- Four buttons on the back of a robot each release a brake. The guard must stop an elbow, a hose or a plug from pressing one, yet let a finger reach each of them.
- Datum: the row's line, and a point on it 2 mm from the third button. Buttons at −62, −32, −2 and +28 mm along the line. They stand 2.3 mm proud of a flat panel and are 18 mm across.
- Fixing: four M6 screws that also hold the panel, 72 mm to either side of the line, at −73.5 and +75 mm along it.
- The panel ends 83 mm to either side of the line, and 86 mm along it on the plus side. An air fitting begins about 106 mm away on the minus side.
- Load: a 200 N push anywhere.
- Outdoor-grade washing; 600 a year.

A low bridge over the row does this, with a lid on it. The bridge is one strip of sheet with six bends. It is 172 mm wide along the row, 180 mm over its two lips, and 16 mm high, and its two feet use the panel's own screws, so the panel needs no extra holes. Each button lies about 14 mm below the top face, behind its own 24 mm hole: a fingertip goes in, an elbow doesn't. But the end of a 10 mm hose or of an M12 plug, about 15 mm across, would go in too and could release a brake. So a lid of 130 x 40 mm lies over the four holes, hinged along its upper edge so that it hangs shut until a finger lifts it.

The lid is a piece of its own, made from 130 mm of stainless continuous hinge, 2 mm thick. One leaf is 50 mm wide and covers the holes, with its last 10 mm bent outward as a grip. The other is cut to 30 mm and held above the row by three M4x12 screws with lock nuts; the model below has their holes. The hinge's knuckle faces outward. Even when the lid is lifted right up its weight lies outside the pin, so it drops shut again.

Left open, the two ends of the row would be 14 mm high, and a 10 mm hose could be pushed in there and onto a button. Each end of the top therefore has a lip, 100 mm wide and bent down to 10 mm below the top's underside; the 4 mm left under it lets the washing water out. The lips are bent just outside the strip's edges, so that the top keeps its full width. One leaves 16 mm to the air fitting; the other stands 4 mm past the panel's end, where nothing is in its way.

The sheet is 2 mm S235. Taken as a simple beam 110 mm long, 200 N bends it with 5.5 N m. Between and beside the holes 76 mm of width is left, which gives 109 MPa if all of it shares the push, even without the lips. At the minus end a push finds only a 12 mm strip outside the last hole. Flat, it would yield right through at 12 x 2² / 4 x 235 = 2820 N mm, which takes 8 x 2820 / 110 = 205 N with both ends held by the legs, and it could keep a dent. The lip makes an angle of it, with a section modulus of about 70 mm³, so the 5.5 N m give 79 MPa. The lip stops 5 mm short of the beam's ends; a push there bends the flat strip with 200 x 5 x 105 / 110 = 955 N mm, which on its 8 mm³ is 119 MPa. So it holds without a dent. The lid spans 24 mm over a hole: 200 x 24 / 4 = 1200 N mm on a strip 24 mm wide gives 75 MPa. The piece is laser cut, bent feet first and lips last, with a 100 mm punch that fits between the legs, tumbled to break the edges that fingers touch, and painted. The lid is screwed on after painting, before the guard goes onto the panel.

CAD program (CadQuery, mm):

```python
"""Button guard."""

import math
import cadquery as cq

CLEAR = {3: 3.4, 4: 4.5, 5: 5.5, 6: 6.6, 8: 9, 10: 11, 12: 13.5, 16: 17.5, 20: 22, 24: 28}
REAR_WINDOW = (560, 110)
COVER_LAP = 28


def grid(xs, ys):
    return [(x, y) for x in xs for y in ys]


def both(size):
    return -size, size


def cover_screws(size):
    """Screws round a window, no more than 150 apart."""
    def row(half):
        gaps = math.ceil(half / 75)
        return [half * (2 * k / gaps - 1) for k in range(gaps + 1)]
    a, b = (s / 2 + COVER_LAP - 11 for s in size)
    return grid(row(a), both(b)) + grid(both(a), row(b)[1:-1])


RELEASE_BUTTON_Y = (-160, -190, -220, -250)
GUARD, GUARD_Y = (110, 16, 172, 2), -222  # span, height, width and thickness of the guard over the release buttons
LIP = 100, 4  # width of the lips that close the row's ends, and the gap under them for the washing water
LID_SCREWS = grid([-35], (-62, -17, 28))  # M4, for the hinge of the lid that hangs over the buttons' holes; -x is up
GUARD_SCREWS = [(y, z) for y, z in cover_screws(REAR_WINDOW) if abs(y - GUARD_Y) < GUARD[2] / 2]


def guard_strip():
    span, height, width, t = GUARD
    outer, inner = (span + t) / 2, (span - t) / 2
    foot = REAR_WINDOW[1] / 2 + COVER_LAP
    return (
        cq.Workplane("XZ")
        .moveTo(0, height)
        .hLineTo(outer - 2 * t)
        .tangentArcPoint((2 * t, -2 * t))
        .vLineTo(2 * t)
        .tangentArcPoint((t, -t))
        .hLineTo(foot)
        .vLineTo(0)
        .hLineTo(inner + 2 * t)
        .tangentArcPoint((-2 * t, 2 * t))
        .vLineTo(height - 2 * t)
        .tangentArcPoint((-t, t))
        .hLineTo(0)
        .mirrorY()
        .extrude(width / 2, both=True)
    )


def guard_lip():
    """A lip with a little of the top that it hangs from; its bend begins at the strip's edge."""
    _, height, width, t = GUARD
    edge = width / 2
    return (
        cq.Workplane("YZ")
        .moveTo(edge - 2 * t, height)
        .hLineTo(edge)
        .tangentArcPoint((2 * t, -2 * t))
        .vLineTo(LIP[1])
        .hLineTo(edge + t)
        .vLineTo(height - 2 * t)
        .tangentArcPoint((-t, t))
        .hLineTo(edge - 2 * t)
        .close()
        .extrude(LIP[0] / 2, both=True)
    )


def holes(points, d):
    return cq.Workplane("XY", origin=(0, 0, -1)).pushPoints(points).circle(d / 2).extrude(GUARD[1] + 2)


lip = guard_lip()

result = (
    guard_strip()
    .union(lip)
    .union(lip.mirror("XZ"))
    .cut(holes([(z, GUARD_Y - y) for y, z in GUARD_SCREWS], CLEAR[6]))
    .cut(holes([(0, GUARD_Y - y) for y in RELEASE_BUTTON_Y], 24))
    .cut(holes(LID_SCREWS, CLEAR[4]))
)
```
